- Supports the lower end of a handle's leg inside a sweeper's dirt hopper. One at each side, 600 a year.
- Datum: x from the hopper's middle, y forward, z up.
- Hopper walls, 1.9 mm steel: side wall's inner face at x 304.1, rear wall's at y −303.1.
- Leg: steel tube of 22.2 diameter, upright at x 263, y −255, ending at z 217. It also passes through the hopper's top sheet at z 367, and is fixed there.
- Load: 300 N rearward on the whole handle at z 822. Worked down, each lower end pushes forward with about 460 N.
- Grit slides past; it mustn't build up more than it has to.

The leg ends in a corner of thin sheet, so a small shelf ties it to both walls. I cut it from 4.76 mm S235 by laser and weld it in level, with its top at z 217.

The plate measures 63 × 70 mm. Two edges lie along the walls. The other two stand 22 mm from the leg's centre, which leaves 11 mm round the tube for its weld.

The push runs in the plate's own plane, into 70 mm of weld along the side wall. The 1.9 mm wall takes a throat of only about 1.3 mm; that makes about 5 MPa, and some 18 more from the leg's 41 mm offset, so the thin wall sees no point load.

The free corner has a 20 mm radius, so little steel stands in the way of the dirt. The plate is flat and has no marked face: turned over, it serves the other side.

The model, in FreeCAD:

```python
"""Handle foot for the +x side. x and y are the hopper's; z = 0 is the middle of the plate's thickness, which lies at the hopper's z 214.6."""

import FreeCAD as App
import Part
from FreeCAD import Vector

T2 = 1.9
T5 = 4.76
HOPPER_HALF = 306
HOPPER_REAR = -305
HANDLE_X = 263
HANDLE_Y = -255
HANDLE_PAD = 22

side, rear, inner, front = HOPPER_HALF - T2, HOPPER_REAR + T2, HANDLE_X - HANDLE_PAD, HANDLE_Y + HANDLE_PAD
foot = Part.makeBox(side - inner, front - rear, T5, Vector(inner, rear, -T5 / 2))
corner = [e for e in foot.Edges if e.CenterOfMass.distanceToPoint(Vector(inner, front, 0)) < 0.01]
foot = foot.makeFillet(HANDLE_PAD - 2, corner)

result = foot
Part.show(result)
```
